This is the upper half of a pool robot's battery float, 66 mm high in all, which carries the controls and closes the battery's room against water; 20,000 a year, in full sun. From the point of the float's underside that lies below the middle of the keypad, with x toward the tail, the lower half meets it at 33 mm on an outline of 281 × 218 mm (x = -137 to 144 mm) and offers a seat for a 3 mm O-ring, 2.2 mm outside a 212 × 152 mm outline (x = -108 to 104 mm) with 14 mm corners, from 26 mm upward, with backing ribs 1.6 mm inside that outline; its 3.5 mm screws come from below at x = ±33 and ±98, y = ±90 mm, with their seats ending at 45 mm. It takes a 181 × 127 × 0.5 mm keypad film with holes for three keys, eight lamps and the socket, a TPU mat that is glued under the roof and seals the holes of keys and lamps, a 20 mm membrane glued under the breather's hole, an M16 charging socket at (48, 22) mm, a circuit board on seven screws with its top at 55 mm, and a carrying handle bolted at x = 139, y = ±82, z = 70 mm, and it keeps down a 22 mm thick pack whose top lies at 27 mm.

Sun and water decide the material, ASA, with a 3 mm wall. The rest is about hanging everything from one roof without piercing the dry room more than needed.

- The seal wall hangs from the roof and ends in a 1.5 mm tongue. The O-ring is stretched on from below up to a shoulder at 30 mm, so it stays put while the float is closed.
- Webs brace that wall against the case.
- Four narrow ribs reach down to the outer cells and hold the pack.
- The board's seven bosses are blind. Over the dry room the roof is open only for keys, lamps, socket and a 10 mm breather, which vents under the keypad's edge.
- The film lies in a recess 0.6 mm deep, so its edge doesn't catch.
- Two gusseted tongues stand up at the tail inside the handle's legs, and their screws lie outside the dry room.

A single slide forms the holes in those tongues.

The model, in build123d:

```python
"""Float top."""

import functools
import math
from build123d import *

WALL = 3
DRAFT = 1
CORNER_R = 1.5
RIB_R = 0.8
FLOAT_NOSE, FLOAT_TAIL, FLOAT_FLAT, FLOAT_HALF, FLOAT_H, FLOAT_BEVEL = -137, 144, 83, 109, 66, 18
FLOAT_MID = FLOAT_H / 2
CHEEK_RIM, CHEEK_PROUD = 2.5, 0.5  # the raised panel on each flank
KEYPAD = (90.5, 63.5, 20)
KEYS = [(-53, 22, 28), (18, -25, 18), (51, -25, 24)]
LAMPS = [(-29 + 8 * k, 22) for k in range(4)] + [(9, 22)] + [(-49 + 22.5 * k, -29) for k in range(3)]
CHARGE_AT = (48, 22)
FLOAT_VENTS = (-72, -67, 70, 75)
TONGUE_X, LOOP_SCREWS = 139, [(-82, 70), (82, 70), (-80, 133), (80, 133)]
HOLD = (-108, 104, 76, 14)  # the dry room inside the float
FLOAT_SCREWS = [(x, y) for x in (-98, -33, 33, 98) for y in (-90, 90)]
FLOAT_SEAT = 45
PACK_X = -22
CELL_D = 22
CELL_PITCH = 22.2
PACK_Z = WALL + 2.1
PACK_RIBS = (-36, 36)
BREATHER_AT, BREATHER_D = (76, 30), 10  # under the keypad
KEY_BOARD_Z = 53.4
KEY_BOARD_SCREWS = [(-76, -44), (-76, 44), (-10, -2), (14, 44), (0, -46), (72, -44), (72, -6)]
SEAL_STEP = 26


def tan(degrees):
    return math.tan(math.radians(degrees))


def polar(r, degrees):
    return r * math.cos(math.radians(degrees)), r * math.sin(math.radians(degrees))


def rect(x0, x1, y0, y1, r=0):
    return [(x0, y0, r), (x1, y0, r), (x1, y1, r), (x0, y1, r)]


def turns(corners):
    """Each corner of an outline with its radius, and the ways in and out."""
    points = [Vector(c[0], c[1]) for c in corners]
    for k, c in enumerate(corners):
        yield points[k], c[2] if len(c) > 2 else 0, (points[k] - points[k - 1]).normalized(), (points[(k + 1) % len(points)] - points[k]).normalized()


def inset(corners, by):
    """A counter-clockwise outline moved inward."""
    moved = []
    for p, r, a, b in turns(corners):
        p += Vector(-a.Y - b.Y, a.X + b.X) * (by / (1 + a.dot(b)))
        moved.append((p.X, p.Y, max(r - math.copysign(1, a.cross(b).Z) * by, 0.3) if r else 0))
    return moved


def sketch(corners, plane=Plane.XY, offset=0):
    """A face from corners (x, y) or (x, y, fillet radius)."""
    spans = []
    for p, r, a, b in turns(corners):
        half = math.acos(max(-1, min(1, a.dot(b)))) / 2
        reach = r * math.tan(half)
        spans.append([p - a * reach, p + (b - a).normalized() * (r / math.cos(half) - r), p + b * reach] if r else [p])
    edges = []
    for span, after in zip(spans, spans[1:] + spans[:1]):
        edges += [Edge.make_three_point_arc(*span)] if len(span) > 1 else []
        edges.append(Edge.make_line(span[-1], after[0]))
    return plane.offset(offset) * Face(Wire(edges))


def skinned(faces, ruled=True):
    return Solid.make_loft([face.outer_wire() for face in faces], ruled)


def stack(corners, rows, plane=Plane.XY):
    """A solid through one outline at rows of (height, inset)."""
    return skinned([sketch(inset(corners, by), plane, z) for z, by in rows])


def drafted(corners, root, tip, draft=DRAFT, plane=Plane.XY):
    """A prism that has the outline at its root and narrows toward its tip."""
    return stack(corners, [(root, 0), (tip, abs(tip - root) * tan(draft))], plane)


def prism(corners, start, end, plane=Plane.XY):
    return Solid.extrude(sketch(corners, plane, start), plane.z_dir * (end - start))


def block(x0, x1, y0, y1, z0, z1):
    return Solid.make_box(x1 - x0, y1 - y0, z1 - z0, Plane((x0, y0, z0)))


def peg(d, root, tip, at=(0, 0), draft=0.8, plane=Plane.XY):
    """A boss or core pin that is d across at its tip."""
    base, length = Plane(plane.from_local_coords((*at, root)), x_dir=plane.x_dir, z_dir=plane.z_dir * math.copysign(1, tip - root)), abs(tip - root)
    return Solid.make_cone(d / 2 + length * tan(draft), d / 2, length, base) if draft else Solid.make_cylinder(d / 2, length, base)


def hole(d, start, end, at=(0, 0), plane=Plane.XY):
    return peg(d, start, end, at, 0, plane)


def pilot(d, mouth, end, at=(0, 0), plane=Plane.XY):
    """The cored hole for a thread-forming screw: d across, 5 mm in."""
    way = math.copysign(1, end - mouth)
    return peg(d - 2 * (abs(end - mouth) - 5) * tan(0.65), mouth - way, end, at, 0.65, plane)


def slot(length, width, at=(0, 0), angle=0):
    """The outline of a round-ended slot."""
    c, s = polar(1, angle)
    return [(at[0] + x * c - y * s, at[1] + x * s + y * c, r) for x, y, r in rect(-length / 2, length / 2, -width / 2, width / 2, width * 0.46)]


def cut(*tools):
    add(list(tools), mode=Mode.SUBTRACT)


def creases(solid, least=60, way=1):
    """The edges at which two faces turn by so many degrees or more: the inside corners, or with way -1 the outside ones."""
    first, corners = {}, []
    for face in solid.faces():
        for edge in face.edges():
            normal = face.normal_at(edge @ 0.5)
            other = first.setdefault(edge, normal)
            if normal.get_angle(other) > least and way * normal.cross(edge % 0.5).dot(other) > 0:
                corners.append(edge)
    return corners


def add_blended(builder, solids, r, where=lambda edge: True):
    """Adds ribs, bosses or a wall, and rounds the inside corners that they make."""
    before = {edge.center() for edge in creases(builder)}
    add(solids)
    fillet([edge for edge in creases(builder) if edge.center() not in before and where(edge)], r)


def eased(room, r, way=1):
    """The room inside a shell with its creases and corners rounded, but for those of its mouth, which faces down (or up, with way -1)."""
    mouth = room.faces().sort_by(Axis.Z)[::way][0].edges()
    return room.solid().fillet(r, [edge for edge in creases(room, 25, -1) if edge not in mouth])


@functools.cache
def float_body(tail_r, wall=0):
    """Half of the float, from its parting at z = 0 upward."""
    side = [(FLOAT_NOSE - 1, -40), (FLOAT_TAIL + 1, -40), (FLOAT_TAIL - 1, FLOAT_MID, tail_r), (FLOAT_NOSE + 1, FLOAT_MID, 31)]
    flat, rim = FLOAT_FLAT - wall / 3, FLOAT_BEVEL * (1 + (1 - wall / 3) / (FLOAT_HALF - FLOAT_FLAT))
    rows = [(-FLOAT_HALF - 1, rim + wall * 1.25), (-flat, wall), (flat, wall), (FLOAT_HALF + 1, rim + wall * 1.25)]
    between = lambda half: drafted(rect(-200, 200, -half, half), -bool(wall), FLOAT_H, 1.5)
    body = stack(side, rows, Plane.XZ) & between(FLOAT_HALF - wall)
    return body if wall else body + (prism(inset(side, FLOAT_BEVEL + CHEEK_RIM), -FLOAT_HALF - 1, FLOAT_HALF + 1, Plane.XZ) & between(FLOAT_HALF + CHEEK_PROUD))


def hold_plan(grow=0):
    x0, x1, half, r = HOLD
    return inset(rect(x0, x1, -half, half, r), -grow)


def float_half(top, wall=0):
    return Pos(0, 0, FLOAT_MID) * Rot(0 if top else 180, 0, 0) * float_body(24 if top else 31, wall)


def key_openings(play):
    """Diameter and centre of each key, lamp and socket."""
    return [(d + play, (x, y)) for x, y, d in KEYS] + [(4 + play, at) for at in LAMPS] + [(16.2, CHARGE_AT)]


def key_holes(play, low, high):
    return [hole(d, low, high, at) for d, at in key_openings(play)]


def float_webs(root, tip, start):
    """Webs from the seal wall to the case, which keep the wall pressed on its O-ring."""
    x0, x1, half, _ = HOLD
    plans = [rect(x - 1, x + 1, *sorted((y * (half + start), y * 101))) for x in (-80, -49, -16, 16, 49, 80) for y in (-1, 1)]
    plans += [rect(a, b, y - 1, y + 1) for a, b in ((x0 - 22, x0 - start), (x1 + start, x1 + 30)) for y in (-22, 22)]
    return [drafted(plan, root, tip, 0.65) for plan in plans]


def tongue(y, z):
    """A plate with two gussets, which stands up inside a leg of the handle."""
    half = [(1.6, 3), (0, 5.9), (-1.6, 5.9)]
    plate = drafted([(TONGUE_X + a, y + b) for a, b in half + [(a, -b) for a, b in half[::-1]]], 42, z + 7, 0.55)
    gussets = [skinned([sketch(rect(x, TONGUE_X - 0.5, y + side - thick, y + side + thick), offset=h) for h, x, thick in ((50, 123.5, 1), (z + 6, 135, 0.7))]) for side in (-4.6, 4.6)]
    return plate.fuse(*gussets) - float_half(True, 1.5)


roof = FLOAT_H - WALL
with BuildPart() as top:
    add(float_half(True))
    add(Pos(-0.9, 0, 0.9) * float_half(True) & prism(rect(FLOAT_NOSE + 3.5, FLOAT_NOSE + 30, -62, 62, 5), FLOAT_MID + 5, 80))  # bumper
    cut(eased(float_half(True, WALL), CORNER_R))
    wall = stack(hold_plan(), [(roof + 1, -2.4), (SEAL_STEP + 4, -2.05)]) + stack(hold_plan(), [(SEAL_STEP + 5, 0.05), (SEAL_STEP - 0.6, 0.12), (SEAL_STEP - 2, 0.6)]) - stack(hold_plan(), [(roof + 2, 2), (SEAL_STEP - 3, 1.55)])
    add_blended(top, wall, RIB_R, lambda edge: edge.center().Z > FLOAT_MID)  # seal wall: the O-ring is stretched on up to its shoulder
    inner = [peg(7.4, FLOAT_H, FLOAT_SEAT, at) for at in FLOAT_SCREWS] + [peg(6.2, FLOAT_H, KEY_BOARD_Z + 1.6, at) for at in KEY_BOARD_SCREWS]
    add([solid & float_half(True, WALL / 2) for solid in inner + float_webs(roof + 1, FLOAT_MID + 0.5, 1.5)])
    add([drafted(rect(PACK_X + x - 7, PACK_X + x + 7, y - 1.3, y + 1.3), roof + 1, PACK_Z + CELL_D, 0.5) for x in PACK_RIBS for y in (-2.5 * CELL_PITCH, 2.5 * CELL_PITCH)])  # they hold the pack down
    add([tongue(*at) for at in LOOP_SCREWS[:2]])
    extrude(sketch(rect(-KEYPAD[0] - 0.4, KEYPAD[0] + 0.4, -KEYPAD[1] - 0.4, KEYPAD[1] + 0.4, KEYPAD[2]), offset=FLOAT_H - 0.6), 1, mode=Mode.SUBTRACT)
    x, y = BREATHER_AT
    cut(hole(BREATHER_D, roof - 1, FLOAT_H, BREATHER_AT), block(x, KEYPAD[0] + 0.4, y - 2, y + 2, FLOAT_H - 1.2, FLOAT_H))  # the battery's room breathes under the keypad's edge
    cut(*key_holes(0.4, roof - 1, FLOAT_H + 1), *[prism(slot(11, 2.4, (x, y), 90), 45, 70) for x in FLOAT_VENTS for y in (-99, 99)])
    cut(*[pilot(2.8, FLOAT_SEAT, 57, at) for at in FLOAT_SCREWS], *[pilot(2.3, KEY_BOARD_Z + 1.6, roof + 0.9, at) for at in KEY_BOARD_SCREWS])
    cut(*[hole(3.2, TONGUE_X - 3, TONGUE_X + 3, at, Plane.YZ) for at in LOOP_SCREWS[:2]])

result = top.part
```
